We need 3,000 sliding jaws a year, two identical ones per air gripper, the second turned 180 degrees about x.

Datum: cover face x = 0, cylinder axis y = z = 0, jaw closed. Both share a channel 12.5 deep in x, 13.8 high and 25.4 wide in y. This jaw opens 5.64 mm toward −y.

- A lever tip, 3.2 mm round and spanning z = −2.5 to −5.3, drives it from (8.3, −4.4) to (10.4, −10.0). The lever's arm runs rearward and swings toward 44 degrees.
- A 4.76 mm rod lies on the axis.
- A 2.5 mm upright pin (the target pin) at y = 0 moves from x = 8.8 to 4.2.
- Behind it, a fork on the same lever holds a 2.5 mm drive pin at y = 0, which moves from x = 17.7 to 13.1 and ends at z = −5. When open, the fork reaches forward to x = 10.7 near y = −0.8, at the same height as the lever tip.
- The finger straddles a 6.6 mm key and takes two #6-32 screws, 6.35 apart in x.

The finger load reaches 78 N, 40 mm ahead of the jaw's middle. The jaw must lift out forward and not jam.

Tipping is the main problem, so the jaw needs the longest guide the channel offers. A 38.4 mm bar runs through the whole body beside the other jaw's head, and still fills all but 0.3 mm of the width when open.

The upright pin needs a slanted way through this bar, because pin and jaw move at right angles. The way is open to the rear so the jaw lifts out. It leaves a web 2.74 mm wide and 3.54 thick, less a 0.7 mm chamfer. With 78 × 44/24.4 = 140 N at the tail, that web sees about 420 MPa, too much for aluminium. I choose 42CrMo4, milled soft, hardened up to the finger threads, ground on the guides and nickel plated.

The 3.28 mm lever notch is sunk from the bar's outer face, leaving the head's sliding face whole. It flares toward the finger by 18 degrees for the closed arm, which widens to the rear. Toward the centre its wall ends at x = 10.6, so the open arm can lean over it at 44 degrees. The head ends 3.2 mm from the centre, clear of the rod.

The part in CadQuery (millimetres):

```python
"""Jaw. Two equal jaws overlap: the second is the first turned over about the cylinder's axis.

x = 0 is the jaw's own front face, which lies 0.03 (JAW_PLAY) behind the cover face.
"""

import cadquery as cq
from math import asin, atan, degrees, radians, tan

UNC_6_D, UNC_6_DRILL, UNC_6_MOUTH = 3.51, 2.7, 3.9  # #6-32 UNC
FINE_EDGE = 0.2  # FINE_EDGE breaks outside edges
CHANNEL_DEPTH, CHANNEL_H = 12.5, 13.8
JAW_TRAVEL = 5.5
JAW_STROKE = JAW_TRAVEL + 0.14  # the extra 0.14 helps to make up for the play in the linkage
PIVOT_X, PIVOT_Y = 15.5, 5.0
TIP_PLAY = 0.08
DRIVE_X = 17.7  # when closed
TARGET_X = 8.8
LONG_ARM, TIP_Y = 7.2, 4.4  # the lever tip stands TIP_Y off centre when closed
ARM_SHUT = degrees(asin((PIVOT_Y - TIP_Y) / LONG_ARM))
SWING = ARM_SHUT + degrees(asin((TIP_Y + JAW_STROKE - PIVOT_Y) / LONG_ARM))
FORK_SHUT = degrees(atan((DRIVE_X - PIVOT_X) / PIVOT_Y))
STROKE = DRIVE_X - PIVOT_X + PIVOT_Y * tan(radians(SWING - FORK_SHUT))
LEVER_Z = 2.5
TIP_D = 3.2
JAW_PLAY = 0.03  # at each sliding face; hard anodising and nickel take up 0.01 to 0.02 of it
JAW_W = CHANNEL_DEPTH - 2 * JAW_PLAY
KEY_Y, KEY_W, KEY_H = 22.3, 6.6, 1.9
SHOULDER_Y, TAIL_Y = KEY_Y - KEY_H, 18.0
BAR_OUT, BAR_IN = CHANNEL_H / 2 - JAW_PLAY, KEY_W / 2 + JAW_PLAY
BAR_CHAMFER = 0.7
FINGER_PITCH = 6.35  # two #6-32 UNC holes
FINGER_THREAD, FINGER_DRILL = 6.4, 8.0
NOTCH_W, NOTCH_X, FLARE_X, FLARE_ANGLE = TIP_D + TIP_PLAY, 8.0, 10.55, 18
HEAD_Y, ROOT_R = 3.2, 0.5  # the head stops short of the rod; hardened roots are rounded
NOTCH_FLOOR = LEVER_Z - ROOT_R - 0.1
PIN_SLOT_W, OVERRUN = 2.9, 0.15  # the target pin's way outruns the stroke, so that only the piston meets a stop


def tapped_hole(places, depth, drilled, angle=90):
    """A countersunk, tapped blind hole at each current location."""
    body = places.hole(UNC_6_DRILL, drilled)
    return body.newObject(places.vals()).cskHole(UNC_6_D, UNC_6_MOUTH, angle, depth)


def lever_notch():
    """The room for the lever's long arm in the jaw"""
    flare = NOTCH_W / 2 + (JAW_W + 2 - FLARE_X) * tan(radians(FLARE_ANGLE))
    return (
        cq.Workplane("XY", origin=(0, -TIP_Y, -NOTCH_FLOOR))
        .moveTo(NOTCH_X, -NOTCH_W / 2)
        .lineTo(FLARE_X, -NOTCH_W / 2)
        .lineTo(JAW_W + 2, -flare)
        .lineTo(JAW_W + 2, NOTCH_W / 2)
        .lineTo(NOTCH_X, NOTCH_W / 2)
        .threePointArc((NOTCH_X - NOTCH_W / 2, 0), (NOTCH_X, -NOTCH_W / 2))
        .close()
        .extrude(-CHANNEL_H)
        .faces(">Z").edges().fillet(ROOT_R)
    )


def pin_slot():
    """The way of the target pin and the lever's fork through the jaw's bar, open to the rear so that the jaw lifts off"""
    shut, rear = TARGET_X - JAW_PLAY, JAW_W + 1
    return (
        cq.Workplane("XY")
        .polyline([(shut, -OVERRUN), (rear, -OVERRUN), (rear, JAW_STROKE), (shut - STROKE, JAW_STROKE)])
        .close()
        .offset2D(PIN_SLOT_W / 2)
        .extrude(-CHANNEL_H)
    )


# Guide bar, and the head that ends in the finger's key
bar = (
    cq.Workplane("XY", origin=(0, -SHOULDER_Y, -BAR_OUT))
    .box(JAW_W, SHOULDER_Y + TAIL_Y, BAR_OUT - BAR_IN, centered=False)
    .faces("<Z").edges().chamfer(BAR_CHAMFER)
)
head = (
    cq.Workplane("XY", origin=(0, -KEY_Y, -BAR_IN))
    .box(JAW_W, KEY_Y - HEAD_Y, BAR_IN + KEY_W / 2, centered=False)
)
jaw = (
    bar.union(head)
    .faces("<Y").edges().chamfer(FINE_EDGE)
    .faces(">Y").edges(">Z").chamfer(FINE_EDGE)
    .edges(cq.selectors.NearestToPointSelector((JAW_W / 2, -HEAD_Y, -BAR_IN))).fillet(ROOT_R)
    .edges("|Z").filter(lambda e: e.Center().z < -BAR_IN).fillet(FINE_EDGE)
)

finger_face = cq.Workplane("XZ", origin=(JAW_W / 2, -KEY_Y, 0))
jaw = tapped_hole(
    jaw.copyWorkplane(finger_face).pushPoints([(-FINGER_PITCH / 2, 0), (FINGER_PITCH / 2, 0)]),
    FINGER_THREAD,
    FINGER_DRILL,
)
jaw = jaw.cut(lever_notch()).cut(pin_slot())

# The notch's inner wall ends where the lever's arm leans over it
wall_end = (
    cq.Workplane("XY", origin=(FLARE_X, -TIP_Y, ROOT_R - BAR_IN - CHANNEL_H))
    .box(JAW_W, TIP_Y, CHANNEL_H, centered=False)
)

result = jaw.cut(wall_end)
```
